At the end of each swinging arm on a chain-driven robot, a pair of these holds the wheel's axle, one on each side of the hub. The wheel must come out without stripping the axle.

Datum: axle centre, with x pointing away from the chain's pinion and y up.
- Axle: 12 mm, with nuts and 24 mm washers; it clamps this part against the hub.
- Arm: a flattened tube end, 34 mm high and centred on y = 0, lies on the outer face from x = -72 to -40 and is welded there.
- Strut: pivots on an M6 bolt at (-54, +56).
- Loads on the worse side: 950 N of chain pull toward -x, 320 N up at the axle, and 490 N along the strut.
- Turning: the robot skids round, so the ground can push a laden tyre sideways with 240 N (0.8 of the 296 N that it carries), 365 mm below the axle. That raises the upward load on one side to 600 N.
- Exposure: mud, stones, rain.
- Number: 160 a year.

Most of the work is in one plane, so this is a flat plate, laser-cut from 4.76 mm S235 and welded to the arm.

The axle sits in a slot 12.2 mm wide that opens away from the pinion. Chain pull draws the axle against the closed end, so it can't creep out, and the wheel slides free once the chain is off and the nuts are loose. The pull bears on 12 x 4.76 mm: 950 / 57 = 17 MPa.

A skidding turn bends the plate sideways. Each side takes 120 N, and the arm's legs are 393 mm long. Held straight at both ends, a leg brings 120 x 393 / 2 = 23,600 N mm to the axle. Between washer and arm the plate is at least 43 mm high, a section of 43 x 4.76² / 6 = 162 mm³, so it sees about 145 MPa. S235 yields at 235.

At least 12.9 mm of plate remains above and below the slot. The edges lie 19 mm or more from the axle's centre, so the 24 mm washer is backed on both sides of the slot.

The lower edge at y = -19 leaves a 2 mm ledge under the arm's 34 mm flat for the weld. From there the plate rises to the strut's 6.2 mm hole, with at least 9 mm of metal round it. A 20 mm radius in the inner corner avoids a sharp notch between the two loads.

The part in CadQuery (millimetres):

```python
"""Dropout. The slot opens away from the pinion, so the chain draws the axle against its end."""

import cadquery as cq


def less(a, b):
    return (a[0] - b[0], a[1] - b[1])


PLATE = 4.76
WHEELBASE = 1780
TYRE_R = 365
AXLE = (WHEELBASE / 2, TYRE_R)
STAY_PIVOT = (836, 421)
DROPOUT_OUTLINE = [((820, 346), 4), ((912, 346), 4), ((912, 384), 4), ((866, 392), 20), ((846, 434), 10), ((824, 434), 10)]
AXLE_SLOT = 12.2


def rounded_plate(corners, origin, thickness):
    """A plate from its outline's corners, each with its radius."""
    plate = cq.Workplane("XY").polyline([less(at, origin) for at, _ in corners]).close().extrude(thickness)
    for at, radius in corners:
        corner = cq.selectors.NearestToPointSelector((*less(at, origin), thickness / 2))
        plate = plate.edges("|Z").edges(corner).fillet(radius)
    return plate


slot = cq.Workplane("XY").center(20, 0).slot2D(40 + AXLE_SLOT, AXLE_SLOT).extrude(PLATE)
stay_hole = cq.Workplane("XY").center(*less(STAY_PIVOT, AXLE)).circle(6.2 / 2).extrude(PLATE)
dropout = rounded_plate(DROPOUT_OUTLINE, AXLE, PLATE).cut(slot).cut(stay_hole)

result = dropout
```
